Each fingertip of a pneumatic glove gets its air through a flat ribbon of 11 silicone tubes, 0.9 mm outside and 0.5 mm bore, bonded side by side. The ribbon must come off its port block without a tube being cut. Your part ends the ribbon.

Datum: the middle of the joint face; x into the block, y across, z up. The block's face is 16.6 × 3.8 mm. Its 11 bores of 0.5 mm lie 0.9 mm apart in y, alternately at z = +0.7 and -0.7. Two 1.7 × 10 mm self-tapping screws come through the 5 mm thick block at y = ±6.6.

A self-adhesive gasket, 10.8 × 3.8 × 1.2 mm, stays on your part and wants a quarter of squeeze. Air is at 1 bar. Fingers tug at the ribbon all day.

In the tightest place there is room for 17 × 4.2 mm, and 8.7 mm behind the face. Yearly need: 750.

Eleven clean 0.5 mm bores, 0.9 mm apart, decide the process: resin printing, with the bores flushed before curing.

The gasket lies in a recess 0.9 mm deep. The lands beside it bottom on the block and set the squeeze, so the screws can't crush it. They cut into 1.35 mm pilots.

Every tube has its own tapered socket, 3.5 mm deep, 1.15 mm wide at the mouth and 0.85 mm at the floor. The tight floor keeps adhesive out of the bore. The staggered rows leave 0.5 mm of resin between the mouths.

A bonded joint in soft silicone shouldn't take the tugging. The plug's nose, 2.4 mm long, holds the ribbon in a slot as high as the tubes, and a well between nose and sockets is filled with potting. With the well open at the top, the tubes can be guided into their sockets first. All this takes 8.5 mm of length.

The part in CadQuery (millimetres):

```python
"""Ribbon plug."""

import math
import cadquery as cq

SMALL_PILOT = 1.35
TIP_PITCH = 4.4
TIP_CELLS = ((0, 0), *((TIP_PITCH * math.cos(k * math.pi / 3), TIP_PITCH * math.sin(k * math.pi / 3)) for k in range(6)))
LINE_PITCH = 0.9
LINE_BORE = 0.5
TIP_LINES = len(TIP_CELLS) + 4
SOCKET_L, SOCKET_GAP, STAGGER = 3.5, 0.25, 0.7
PLAY = 0.2
FIT = 0.6
PORT, PLUG_L, GRIP_L, PORT_SCREW_Y, PORT_SCREW_L = (5, 16.6, 3.8), 8.5, 2.4, 6.6, 10
GASKET_T = 1.2
GASKET_RIM = 0.9
GASKET_SEAT = 0.75 * GASKET_T  # the plug's lands bottom on the block, and set this squeeze


def block(xs, ys, zs):
    """A box between the given faces; a single number is a width about the middle."""
    (x0, x1), (y0, y1), (z0, z1) = (sorted(v) if isinstance(v, tuple) else (-v / 2, v / 2) for v in (xs, ys, zs))
    return cq.Workplane(origin=(x0, y0, z0)).box(x1 - x0, y1 - y0, z1 - z0, centered=False)


def line_places(count=TIP_LINES, pitch=LINE_PITCH, x=0, y=0):
    """Where a ribbon's tubes end, in two staggered rows."""
    return [(x + (k - (count - 1) / 2) * pitch, y + STAGGER * (-1) ** k) for k in range(count)]


def tube_sockets(places, d, x):
    """Tapered sockets that open toward -x."""
    socket = cq.Solid.makeCone((d + SOCKET_GAP) / 2, d / 2 - 0.025, SOCKET_L)
    return (
        cq.Workplane("YZ", origin=(x, 0, 0))
        .pushPoints(places)
        .eachpoint(lambda loc: socket.moved(loc), True)
    )


def port_screws(y=0):
    return [(y + side * PORT_SCREW_Y, 0) for side in (1, -1)]


# Its nose grips the ribbon, and the well behind it is potted, so that no pull reaches the sockets
face, ribbon_w = -GASKET_SEAT - 0.6 - SOCKET_L, TIP_LINES * LINE_PITCH
result = (
    block((-PLUG_L, 0), *PORT[1:])
    .edges("|X")
    .chamfer(0.3)
    .cut(block((-GASKET_SEAT, 0), ribbon_w - LINE_PITCH + 2 * GASKET_RIM + PLAY, PORT[2]))
    .cut(block((GRIP_L - PLUG_L, face), ribbon_w + FIT, (-1.3, PORT[2])))
    .cut(block((-PLUG_L, face), ribbon_w + PLAY, LINE_PITCH))
    .cut(cq.Workplane("YZ").pushPoints(line_places()).circle(LINE_BORE / 2).extrude(face))
    .cut(tube_sockets(line_places(), LINE_PITCH, face))
    .cut(
        cq.Workplane("YZ")
        .pushPoints(port_screws())
        .circle(SMALL_PILOT / 2)
        .extrude(PORT[0] - PORT_SCREW_L - 1)
    )
)
```
